The upper end of a rotating doner spit needs steadying, and staff must free it in seconds with a gloved hand. Design the loose piece between spit and top arm.

The arm is a horizontal round bar, 31.75 mm in diameter, with a vertical hole of 22.2 mm through it on the spit's axis. Take the bar's centreline as datum. The spit is 12.7 mm square, 18 mm over its corners. Its tip is 29 mm below the datum, and the last 14 mm taper to a point. It turns at up to 6 rpm and pushes sideways with about 75 N. Above the arm there is free room for 80 mm.

Expect grease, heat and dishwashing. One per machine, 200 a year.

Gravity can hold this piece, so it needs no catch. It drops through the arm from above and rests on the bar's crown by a 26 mm collar. But it is 89 mm long, so in the 80 mm above the arm it can neither go in nor come out for washing: as drawn, it misses the brief. Its mouth must move up by 12 mm, to 53 mm below the datum. The piece is then 77 mm long, and its bore still holds 10 mm of the full square. Lifting it 45 mm brings its mouth 9 mm above the spit's tip, and the spit is free.

It is turned from 304 bar in two chuckings. The 22 mm body has 0.2 mm of play in the arm's hole, so it still lifts out when greasy. The blind bore is 18.5 mm, just over the spit's corners, and ends 4 mm above the tip, so the spit never lifts the socket. The mouth lies 65 mm below the datum. That puts 22 mm of the full square inside the bore, and the point carries no side load. A small chamfer leads the spit in.

The wall of 1.75 mm sees only about 6 MPa, with the 75 N at the mouth, 40 mm below the bore's end. On top, a 31 mm rim, wider than the collar, gives the glove an edge to lift by.

The part in build123d (millimetres):

```python
"""Top socket. Heights count from the floor: the arm's centreline, the brief's datum, lies at z = 1199."""

from build123d import *

SPIT_TOP = 1170
TOP_ARM_D = 31.75
TOP_ARM_Z = 1199
TOP_SOCKET_D, TOP_SOCKET_Z = 22, (1134, 1218, 1223)


def outline(plane, corners):
    """A sketch through corners (u, v) or (u, v, radius)."""
    with BuildSketch(plane) as sketch:
        Polygon(*[c[:2] for c in corners], align=None)
        for u, v, r in (c for c in corners if len(c) == 3 and c[2]):
            fillet(sketch.vertices().sort_by_distance((u, v, 0))[0], r)
    return sketch.sketch


def turned(profile, mode=Mode.ADD):
    """A profile of (radius, z) revolved about z."""
    revolve(outline(Plane.XZ, profile), Axis.Z, mode=mode)


TOP_SOCKET_SEAT = TOP_ARM_Z + TOP_ARM_D / 2
TOP_SOCKET = [(9.75, TOP_SOCKET_Z[0]), (10.5, TOP_SOCKET_Z[0]), (TOP_SOCKET_D / 2, TOP_SOCKET_Z[0] + 0.5), (TOP_SOCKET_D / 2, TOP_SOCKET_SEAT),
              (13, TOP_SOCKET_SEAT), (13, TOP_SOCKET_Z[1]), (15.5, TOP_SOCKET_Z[1]), (15.5, TOP_SOCKET_Z[2] - 1), (14.5, TOP_SOCKET_Z[2]),
              (0, TOP_SOCKET_Z[2]), (0, SPIT_TOP + 4), (9.25, SPIT_TOP + 4), (9.25, TOP_SOCKET_Z[0] + 0.5)]

with BuildPart() as part:
    turned(TOP_SOCKET)

result = part.part
```
